Four upright columns of 70 carry the saw's blade and motor, 570 kg. They slide 395 through this housing, which is bolted to the carriage. 60 a year, in spray.

The datum is the middle between the columns, at the underside. Columns: x +-110, y +-120. Each runs in two bushes, 85 outside and 80 long, with a 10 mm wiper outside each; every bush needs grease from the side.

The carriage's face is at y 200, with M16 bolts at x +-145, z 36, 116 and 196, and 12 mm dowels at x +-145, z 76. On top, at z 446, stands a post on M16 screws at x -120, -40 and 40, y 0, and a sensor on M10 at x +-40, y 140. A stop bolt of 20 meets the underside at (0, 176).

The lifting force acts 287 to the left of the middle: 5.6 kN, or 19.6 at a stop.

The off-centre lift wants to tilt the head, so the bushes belong as far apart as the height allows. Their centres are 346 apart. The moment 5.6 x 0.287 = 1.6 kN m then loads each of the eight bushes with 1.2 kN, or 0.2 MPa, if the columns share it evenly. At the upper stop the lift pushes with 19.6 kN, a moment of 5.6 kN m, and the stop bolt holds back 14 kN at y 176, which adds 2.5 kN m square to it. Together they load each bush with 4.4 kN, or 0.8 MPa, which greased bronze bears easily.

Cast iron gives a stiff box with cored passages. It is sand cast upright and parted at half height, with 1 degree of draft both ways. A cross-shaped core hollows the space between the guides, open below under a 30 roof. The guides are cored to 76, and only the end seats are bored to 85, 90 deep.

The front corners have a radius of 58 about the columns, which leaves 11.6 round each seat at the drafted ends. The back wall is 31 thick at the underside, where the stop bolt strikes. Only two pads on the back are milled. Nipple seats on the sides are level with each bush. The dowel holes are reamed together with the carriage.

The part in CadQuery (millimetres):

```python
"""Column housing."""

import math

import cadquery as cq

SIDES = (1, -1)
CORNERS = ((1, 1), (-1, 1), (-1, -1), (1, -1))
DRAFT = 1  # degrees, on sand castings
LEAD_IN = 0.8  # the chamfer at the mouth of a seat
TOOLING = 8.5  # holes for the screws that hold a casting on the mill
DOWEL = 12  # the dowels that locate the housing on the carriage
HOUSING_DOWEL_DEEP = 24
BEAM_Y = 1900
APRON_Y = -345
LIFT_Y = 1355
COLUMNS = [(110 * a, 120 * b) for a, b in CORNERS]
HOUSING_HALF, HOUSING_FRONT, HOUSING_Z = 168, -178, (1544, 1990)
HOUSING_H, HOUSING_BACK = HOUSING_Z[1] - HOUSING_Z[0], BEAM_Y + APRON_Y - LIFT_Y
HOUSING_ROOM, HOUSING_ROOF, CORED_BORE = (152, 64, 54, 163), 30, 76  # a cross between the four guides
HOUSING_TOOLING = [(side * 40, v) for side in SIDES for v in (-140, -90, 90, 140)]  # through the roof, and through front and back
GUIDE_BUSH, GUIDE_SEAL = (85, 80), 10
GUIDE_NIPPLE_Y = 105
HOUSING_BOLT_X = 145
HOUSING_BOLTS, HOUSING_DOWELS = ([(side * HOUSING_BOLT_X, z) for side in SIDES for z in levels] for levels in ((1580, 1660, 1740), (1620,)))
DEPTH_WIRE_Y = 140
DEPTH_SCREWS = [(x, y) for x, y in HOUSING_TOOLING if y == DEPTH_WIRE_Y]
POST_BOLTS = (-120, -40, 40)


def holes(plane, origin, points, d, depth):
    """Cutters that run from a plane along its normal, or against it if depth is negative."""
    return cq.Workplane(plane, origin=origin).pushPoints(points).circle(d / 2).extrude(depth)


def mirrored(half):
    """A closed outline from its right half."""
    points = half + [(-u, v) for u, v in reversed(half)]
    return points + points[:1]


HOUSING_PAD, HOUSING_PAD_STOCK = 100, 5.9


def housing_body():
    """Parted at half its height. The two pads on its back stand proud until they are milled."""
    x, back = HOUSING_HALF, HOUSING_BACK + HOUSING_PAD_STOCK
    plan = (
        cq.Sketch()
        .polygon(mirrored([(x, HOUSING_FRONT), (x, back), (HOUSING_PAD + 12, back), (HOUSING_PAD, HOUSING_BACK - 2)]))
        .vertices("not <Y")
        .fillet(10)
        .reset()
        .vertices("<Y")
        .fillet(58)
        .reset()
    )
    middle = (0, 0, HOUSING_H / 2)
    upper = cq.Workplane("XY", origin=middle).placeSketch(plan).extrude(HOUSING_H / 2, taper=DRAFT)
    return upper.mirror("XY", middle, union=True)


def housing_room():
    wide, waist, narrow, long = HOUSING_ROOM
    half = [(narrow, -long), (narrow, -waist), (wide, -waist), (wide, waist), (narrow, waist), (narrow, long)]
    inner_corners = cq.selectors.BoxSelector((-narrow - 5, -waist - 5, -1), (narrow + 5, waist + 5, 1))
    plan = (
        cq.Sketch()
        .polygon(mirrored(half))
        .vertices("<X or >X or <Y or >Y")
        .fillet(10)
        .reset()
        .vertices(inner_corners)
        .fillet(45)
        .reset()
    )
    return cq.Workplane("XY").placeSketch(plan).extrude(HOUSING_H - HOUSING_ROOF).faces(">Z").edges().fillet(5)


def guide_bore():
    """The cored bore with a bush seat and a lead-in at each end."""
    seat = GUIDE_BUSH[1] + GUIDE_SEAL
    core, bush = CORED_BORE / 2, GUIDE_BUSH[0] / 2
    return (
        cq.Workplane("XZ")
        .polyline([
            (0, 0),
            (bush + LEAD_IN, 0),
            (bush, LEAD_IN),
            (bush, seat),
            (core, seat),
            (core, HOUSING_H - seat),
            (bush, HOUSING_H - seat),
            (bush, HOUSING_H - LEAD_IN),
            (bush + LEAD_IN, HOUSING_H),
            (0, HOUSING_H),
        ])
        .close()
        .revolve(360, (0, 0, 0), (0, 1, 0))
    )


def guide_nipples():
    """On the housing's drafted sides, level with the middle of each bush; z points outward."""
    rise = (HOUSING_H - GUIDE_BUSH[1]) / 2 - GUIDE_SEAL
    lean, upright = math.sin(math.radians(DRAFT)), math.cos(math.radians(DRAFT))
    return [
        cq.Plane(
            origin=(side * (HOUSING_HALF - rise * lean), a * GUIDE_NIPPLE_Y, HOUSING_H / 2 + b * rise * upright),
            xDir=(0, 1, 0),
            normal=(side * upright, 0, b * lean),
        )
        for side in SIDES
        for a, b in CORNERS
    ]


housing = housing_body().cut(housing_room())

# mill the pads
housing = housing.cut(
    cq.Workplane("XY")
    .box(2 * HOUSING_HALF, 10, HOUSING_H, centered=(True, False, False))
    .translate((0, HOUSING_BACK, 0))
)

bore = guide_bore()
for x, y in COLUMNS:
    housing = housing.cut(bore.translate((x, y, 0)))

# bolts and dowels in the back
back = (0, HOUSING_BACK, -HOUSING_Z[0])
housing = housing.cut(holes("XZ", back, HOUSING_BOLTS, 16, 28))
housing = housing.cut(holes("XZ", back, HOUSING_DOWELS, DOWEL, HOUSING_DOWEL_DEEP))

# screws through the roof
top = (0, 0, HOUSING_H)
housing = housing.cut(holes("XY", top, [(x, 0) for x in POST_BOLTS], 16, -HOUSING_ROOF))
housing = housing.cut(holes("XY", top, DEPTH_SCREWS, 10, -HOUSING_ROOF))

for plane in guide_nipples():
    housing = housing.cut(cq.Workplane(plane).circle(5.5 / 2).extrude(-18))
    housing = housing.cut(cq.Workplane(plane).circle(10 / 2).extrude(-7))

# tooling holes
housing = housing.cut(holes("XY", top, HOUSING_TOOLING, TOOLING, -HOUSING_ROOF))
housing = housing.cut(
    holes("XZ", (0, HOUSING_BACK, HOUSING_H / 2), HOUSING_TOOLING, TOOLING, HOUSING_BACK - HOUSING_FRONT)
)

result = housing
```
